A hand-launched survey drone needs a lid over its equipment bay that lifts off without tools and continues the curve of the fuselage's back. Measured on the seat plane from the centreline (x across, y forward), the opening is 84.6 mm wide and runs from y = 64.3, with 9 mm corners, back to the next lid's face at y = −45.3; inside its ledge the hole is 70 mm wide and ends at y = 57, and two rear ledges (y = −43 to −23, outward from x = ±24) hold flush 10 × 3 mm magnets at x = ±32, y = −33. The lid carries a spring latch of 28 × 9 × 13 mm at the middle of its front edge and a vent cover of 42 × 43 × 7 mm at y = 2 that lets the bay's warm air out, its back stands 21 mm over the seat in front and 29 mm behind, suction pulls at about 5 N, and we need 1,500 a year.

The lid has to be light, match a curved back and hold two fittings, against only 5 N. Steam-moulded bead foam does this in one piece. Left solid, it is about 0.2 litres, or under 10 g at 40 kg/m³, so hollowing it would save nothing useful.

I part the mould on the flat seat. There the plan is 84 mm wide and 108.7 mm long, which leaves 0.3 mm at the sides and front. A spigot reaches 4 mm below the seat and stops just ahead of the magnet ledges, so the lid stays located even when the lid behind it is off. Its sides lean 5°, which guides it into the hole.

Two pockets, 3 mm deep and 10.1 mm across at the floor, hold magnets that meet those in the ledges and keep the rear down. The latch's pocket is open at the front edge. Under the vent cover's recess, a hole about 30 mm square goes right through for the air. About 11 mm of foam remains between the two recesses.

The mould opens straight up in the aircraft's frame, 2° off square to the seat. Upright sides would drag in it, so all four lean in by 1° from the seat up, which widens the gaps at the back's surface by up to 0.5 mm. The latch's top edge then stands 0.4 mm proud of the foam in front, still 0.3 mm clear of the opening.

Latch and vent cover are tilted forward, by 5° and 2.6°. If their recesses simply followed them, the pocket's inner end would overhang its floor by 1.1 mm, and the rear wall of the vent cover's recess by 0.3 mm. So every wall of the pocket, the recess and the air hole opens upward by 1° or more. At the surface this leaves 1.5 mm behind the latch, which the glue fills, and 0.5 mm round the vent cover's 42 × 43 mm. The magnets' pockets, square to the seat, would overhang by 0.1 mm, so they widen to 10.5 mm at their mouths.

The model, in CadQuery:

```python
"""Hatch: the lid, in the aircraft's frame, with X across, Y forward and Z up. The brief's seat plane lies at Z = 163 where y = 0, and rises 2 degrees forward."""

import math
import cadquery as cq

LENGTH = 1287
NOSE_Y = 378
TAIL_Y = NOSE_Y - LENGTH
DRAFT = 1
PLAY = 0.2
SEAM = 0.3
HULL = [(NOSE_Y, 4, 58, 62, 66, 2, 2), (375, 13, 50, 62, 74, 2, 2), (366, 25, 40, 64, 85, 2, 2), (347, 39, 29, 66, 100, 2, 2.1),
        (310, 54, 19, 71, 120, 2.1, 2.3), (250, 69, 11, 77, 145, 2.2, 2.6), (160, 80, 4, 85, 171, 2.3, 3), (60, 85, 2, 90, 186, 2.3, 3.5),
        (-60, 86, 2, 90, 191, 2.3, 3.9), (-200, 85, 2, 90, 186, 2.6, 4), (-300, 82, 4, 89, 177, 3.1, 4), (-400, 77, 10, 86, 166, 3.1, 4),
        (-500, 71, 17, 83, 153, 2.8, 4), (-600, 64, 25, 80, 139, 2.6, 3.8), (-700, 51, 36, 77, 124, 2.6, 3.2), (-800, 33, 48, 74, 109, 2.8, 2.8),
        (-865, 22, 55, 72, 95, 2.8, 2.6), (-895, 15, 59, 71, 87, 2.8, 2.4), (-905, 9, 63, 71, 81, 2.4, 2.2), (TAIL_Y, 3, 68, 71, 74, 2, 2)]
HATCH_Y, HATCH_W, HATCH_LIP, HATCH_R = (-347, 64), 84, 7, 9  # the opening in the back, which the hatch shares with the lid behind it
SPLIT_Y = -45  # where the two meet
HATCH_MAGNET, MAGNET_T, LEDGE_L = (32, -33), 3, 20  # magnets on two ledges hold the hatch's rear end
SEAT_RISE = 2
SEAT = cq.Location((0, 0, 163), (SEAT_RISE, 0, 0))  # the lip that the hatch lies on
LATCH_L = 28
LATCH_W = 9
LATCH_H = 13
LATCH_END_DRAFT = 6  # the latch is tilted 5 degrees, and the inner end of its pocket must still open upward
LATCH = cq.Location((0, HATCH_Y[1], 185.8), (-5, 0, 0)) * cq.Location((0, 0, 0), (0, 0, 90))
VENT_COVER, VENT_COVER_AT = (42, 43), cq.Location((0, 2, 190.2), (-2.6, 0, 0))
COVER_DEPTH = 7
VENT_DRAFT = 3.6  # the vent cover is tilted 2.6 degrees, and the rear walls under it must still open upward
MAGNET_D = 10


def eased(rows, count, weight=3.0, crowd=0.1):
    """Rows at gentle steps, crowded toward the ends, on curves that pass through the given ones without overshoot."""
    steps = [math.hypot(b[0] - a[0], weight * max(abs(v - u) for u, v in zip(a[1:5], b[1:5]))) for a, b in zip(rows, rows[1:])]
    rates = [[(v - u) / h for u, v in zip(a, b)] for a, b, h in zip(rows, rows[1:], steps)]
    slopes = [rates[0], *([2 * p * q / (p + q) if p * q > 0 else 0 for p, q in zip(a, b)] for a, b in zip(rates, rates[1:])), rates[-1]]
    out = []
    for i in range(count):
        share = i / (count - 1)
        s, k = sum(steps) * (share - crowd * math.sin(2 * math.pi * share)), 0
        while k < len(steps) - 1 and s > steps[k]:
            s, k = s - steps[k], k + 1
        t, h = s / steps[k], steps[k]
        out.append([(1 + 2 * t) * (1 - t) ** 2 * a + t * (1 - t) ** 2 * h * p + t * t * (3 - 2 * t) * b + t * t * (t - 1) * h * q
                    for a, b, p, q in zip(rows[k], rows[k + 1], slopes[k], slopes[k + 1])])
    return out


def oval(y, half, keel, mid, crown, above, below):
    """One closed section of the fuselage."""
    points = []
    for k in range(24):
        turn = math.radians(210 + 15 * k)
        c, s = math.cos(turn), math.sin(turn)
        power, high = (above, crown - mid) if s > 0 else (below, mid - keel)
        reach = (abs(c) ** power + abs(s) ** power) ** (-1 / power)
        points.append(cq.Vector(half * reach * c, y, mid + high * reach * s))
    return cq.Wire.assembleEdges([cq.Edge.makeSpline(points, periodic=True, parameters=list(range(25)))])


def hull():
    return cq.Solid.makeLoft([oval(*row) for row in eased(HULL, 36)])


def loft(sections):
    return cq.Workplane("XY").placeSketch(*sections).loft(ruled=True).val()


def drafted(at, size, z0, z1, r, draft=DRAFT):
    """A pad or pocket along Z that has its size at z0 and narrows toward z1."""
    sections = []
    for z in (z0, z1):
        lean = abs(z - z0) * math.tan(math.radians(draft))
        plan = cq.Sketch().rect(size[0] - 2 * lean, size[1] - 2 * lean).vertices().fillet(r - lean)
        sections.append(plan.moved(cq.Location((*at, z))))
    return loft(sections)


def middle(ends):
    return sum(ends) / 2


def extent(ends):
    return abs(ends[1] - ends[0])


def hatch_region():
    """Over the seat, within the hatch's outline. The mould opens along the aircraft's Z, from which all four sides lean in by the draft."""
    ends, sections = (SPLIT_Y + SEAM, HATCH_Y[1]), []
    for z in (0, 40):
        lean, ahead = (z * math.tan(math.radians(angle)) for angle in (DRAFT, SEAT_RISE))
        plan = cq.Sketch().rect(HATCH_W - 2 * lean, extent(ends) - 2 * lean).vertices(">Y").fillet(HATCH_R - lean)
        sections.append(plan.moved(cq.Location((0, middle(ends) + ahead, z))))
    return loft(sections).moved(SEAT)


def cover_seat(at, size):
    return drafted((0, 0), [v + PLAY for v in size], -COVER_DEPTH, 6, 6, -VENT_DRAFT).moved(at)


def latch_pocket(at):
    """Its floor lies with the latch; its long sides and inner end open upward."""
    sections = []
    for rise in (0, LATCH_H + 5):
        inner = -LATCH_L - 0.1 - rise * math.tan(math.radians(LATCH_END_DRAFT))
        wide = LATCH_W + 0.1 + 2 * rise * math.tan(math.radians(DRAFT))
        sections.append(cq.Sketch().rect(5 - inner, wide).moved(cq.Location((middle((inner, 5)), 0, rise - LATCH_H))))
    return loft(sections).moved(at)


HATCH_MAGNETS = [SEAT * cq.Location((x, HATCH_MAGNET[1], 0)) for x in (HATCH_MAGNET[0], -HATCH_MAGNET[0])]

hatch = cq.Workplane(obj=hull()).intersect(cq.Workplane(obj=hatch_region()))

spigot = (HATCH_MAGNET[1] + LEDGE_L / 2 + SEAM, HATCH_Y[1] - HATCH_LIP - SEAM)  # locates it when the lid behind has gone
spigot_size = (HATCH_W - 2 * (HATCH_LIP + SEAM), extent(spigot))
hatch = hatch.union(cq.Workplane(obj=drafted((0, middle(spigot)), spigot_size, 1, -4, 5.5, 5).moved(SEAT)))

hatch = hatch.cut(cq.Workplane(obj=latch_pocket(LATCH)))
magnet_pocket = cq.Solid.makeCone((MAGNET_D + 0.6) / 2, (MAGNET_D + 0.1) / 2, MAGNET_T + 1, cq.Vector(0, 0, -1))
for at in HATCH_MAGNETS:
    hatch = hatch.cut(cq.Workplane(obj=magnet_pocket.moved(at)))

hatch = hatch.cut(cq.Workplane(obj=cover_seat(VENT_COVER_AT, VENT_COVER)))
hatch = hatch.cut(cq.Workplane(obj=drafted((0, 0), (32, 32), 0, -40, 5, VENT_DRAFT).moved(VENT_COVER_AT)))

result = hatch
```
